A servo motor's rear end is open, and this part closes it against dust and splashes. Take the rear shield's end face as datum, with the motor axis as centre.
- Shield: 190.7 mm square, with 122.7 mm flats between corner channels of floor radius 93.4, where the motor's flange bolts go in. These channels and the four screw pockets, outward from (±74.4, ±44.9), must stay open. Threads for M5 at (±54, ±86). The room inside clears radius 87.2.
- Gasket: sponge, 2 mm thick, to be squeezed to 1.3 mm.
- Inside, within radius 38, parts stand up to 11 mm behind the datum; the shaft's tail turns in the middle.
- A vent plug, M16 x 1.5 and 5 mm long, with an O-ring under its 22 mm hexagon head, goes on the axis. Taken out, it must let an 8 mm hexagon key reach the shaft.

Keep within 25 mm behind the datum, plug included. No load but handling. 20,000 a year.

This is a thin lid with a domed middle, cast to size in A380. Only the vent's thread is cut afterwards.

The plate is 3.7 mm thick and follows the shield's outline, so bolts and pockets stay reachable. A dome 94 mm wide and 10 mm high clears the shaft's tail by 1 mm. A flat cover would have to stand off as far over its whole area.

Soft sponge can't tell a fitter when to stop tightening. Each screw hole therefore has a stop, 8 mm wide and 1.3 mm high, that meets the shield and sets the squeeze. The stop's wall is only about 1.2 mm, and the screw's whole pull goes through it. Its end has 24 mm², and A380 yields at about 160 MPa, so 3.9 kN would crush it. Tighten the M5 screws to 2 N m: that pulls with about 2 kN and presses the stop with 82 MPa. The 5.5 N m usual for a class 8.8 screw is too much here.

A round lip of radius 86.7 drops into the shield's room with 0.5 mm of play all round, and guides the cover on. The screws, with 0.25 mm of play in their holes, then place it. A 26 mm boss, 2 mm high, on the 3 mm dome gives the vent plug its 5 mm of thread and a flat face for its O-ring.

CAD program (CadQuery, mm):

```python
"""Rear cover.

z = 0 is the plate's inner face, which lies 1.3 mm behind the shield's end face once fitted; +z points into the motor.
"""

import math
import cadquery as cq

SIDE = 192
AXIS_HEIGHT = SIDE / 2
REAR_L = 52
FLAT = 124
CHANNEL_FLOOR_R = 94
EDGE_R = 3
CREASE_R = 4
EAR_R = 20
LOBE_FAR, LOBE_NEAR = 86, 54
COVER_PLACES = [(a * LOBE_NEAR, b * LOBE_FAR) for a, b in ((1, 1), (-1, 1), (-1, -1), (1, -1))]
TIE_SEAT = 7.5  # of the rear shield, left under the head
POCKET_SIDE, POCKET_FLOOR, POCKET_R, POCKET_SQUARE = 75, 45.5, 9, 40
STOCK = 0.5
SKIN_DRAFT = 0.7
CORE_DRAFT = 1.5
PIN_DRAFT = 3
INSIDE_R = 0.8
LEAD_IN = 0.8
BULKHEAD_T = 5
ROOM_R = 86
SPONGE_FITTED = 1.3
COVER_STOP_D = 8
COVER_T = 3.7
COVER_WALL = 3
COVER_HOLE = 5.5
DOME_D, DOME_H = 94, 10
VENT_D = 16
VENT_BOSS_D = 26
VENT_BOSS_H = 2
LIP_H, LIP_PLAY = 3.5, 0.5


def lean(depth, angle):
    """How far a face with that draft moves over that depth."""
    return depth * math.tan(math.radians(angle))


def turned(points):
    """A round piece from its half section (r, z), with corners (r, z) or (r, z, radius)."""
    corners = [p[:2] for p in points]
    face = cq.Sketch().polygon(corners + corners[:1])
    for u, v, radius in (p for p in points if len(p) == 3):
        face = face.reset().vertices(cq.selectors.NearestToPointSelector((u, v, 0))).fillet(radius)
    return cq.Workplane("XZ").placeSketch(face.reset()).revolve(360, (0, 0, 0), (0, 1, 0))


def body_outline(inset=0):
    return (
        cq.Sketch()
        .rect(SIDE - 2 * inset, FLAT - 2 * inset)
        .rect(FLAT - 2 * inset, SIDE - 2 * inset)
        .circle(CHANNEL_FLOOR_R - inset)
        .clean()
        .reset()
        .vertices()
        .filter(lambda v: math.hypot(v.X, v.Y) < CHANNEL_FLOOR_R + 1)
        .fillet(CREASE_R + inset)
        .reset()
        .vertices()
        .filter(lambda v: math.hypot(v.X, v.Y) > AXIS_HEIGHT + EAR_R / 2)
        .fillet(EDGE_R - inset)
        .reset()
    )


def pocket_outlines(inset=0):
    """The four pockets for the tie screws' heads."""
    return (
        cq.Sketch()
        .rarray(2 * POCKET_SIDE + POCKET_SQUARE, 2 * POCKET_FLOOR + POCKET_SQUARE, 2, 2)
        .rect(POCKET_SQUARE + 2 * inset, POCKET_SQUARE + 2 * inset)
        .reset()
        .vertices()
        .fillet(POCKET_R + inset)
        .reset()
    )


def rear_outline(inset=0):
    """The rear shield's outline at its rear face."""
    return (
        body_outline(lean(REAR_L + STOCK, SKIN_DRAFT) + inset)
        .face(pocket_outlines(lean(REAR_L - TIE_SEAT, CORE_DRAFT / 2) + inset), mode="s")
        .reset()
        .vertices()
        .filter(
            lambda v: abs(v.X) > POCKET_SIDE - 2
            and min(abs(abs(v.X) - AXIS_HEIGHT), abs(abs(v.Y) - FLAT / 2)) < 1
        )
        .fillet(1 - inset)
        .reset()
    )


def cones(r1, r2, height, z=0):
    """A cone standing on z at each of the cover's screws."""
    cone = cq.Solid.makeCone(r1, r2, height, cq.Vector(0, 0, z))
    return cq.Workplane("XY").pushPoints(COVER_PLACES).eachpoint(lambda loc: cone.moved(loc))


ROOM_GROWN = lean(REAR_L - BULKHEAD_T, CORE_DRAFT)
LIP_R = ROOM_R + ROOM_GROWN - LIP_PLAY


def cover_room():
    """The cover's hollow."""
    dome, top, inner, lip = DOME_D / 2, COVER_WALL - COVER_T - DOME_H, COVER_WALL - COVER_T, LIP_R - COVER_WALL
    return turned([(0, top), (dome - 6, top, 2), (dome - 2, inner, 4), (lip - 0.5, inner, 1), (lip, LIP_H), (0, LIP_H)])


VENT_FACE = -COVER_T - DOME_H - VENT_BOSS_H


def rear_cover_casting():
    dome, top = DOME_D / 2, -COVER_T - DOME_H
    boss = VENT_BOSS_D / 2
    plate = (
        cq.Workplane("XY")
        .placeSketch(
            rear_outline(lean(COVER_T, PIN_DRAFT)).moved(cq.Location(cq.Vector(0, 0, -COVER_T))),
            rear_outline(),
        )
        .loft(ruled=True)
    )
    return (
        plate
        .union(turned([(0, top), (dome - 4, top, 4), (dome, -COVER_T, 2), (dome + 5, -COVER_T), (dome + 5, 0), (0, 0)]))
        .union(turned([(0, 0), (LIP_R, 0), (LIP_R - 0.2, LIP_H - LEAD_IN), (LIP_R - LEAD_IN, LIP_H), (0, LIP_H)]))
        .cut(cover_room())
        .union(cones(COVER_STOP_D / 2, COVER_STOP_D / 2 - 0.05, SPONGE_FITTED))  # the screws clamp on these stops
        .cut(cones(COVER_HOLE / 2, COVER_HOLE / 2 + 0.05, SPONGE_FITTED))
        .cut(cones(COVER_HOLE / 2 + 0.35, COVER_HOLE / 2, COVER_T, -COVER_T))
        .union(turned([(0, VENT_FACE), (boss, VENT_FACE, INSIDE_R), (boss + 0.3, top, INSIDE_R), (boss + 2, top), (boss + 2, top + 1), (0, top + 1)]))
    )


vent = cq.Workplane("XY", origin=(0, 0, VENT_FACE)).circle(VENT_D / 2).extrude(-VENT_FACE)

result = rear_cover_casting().cut(vent)
```
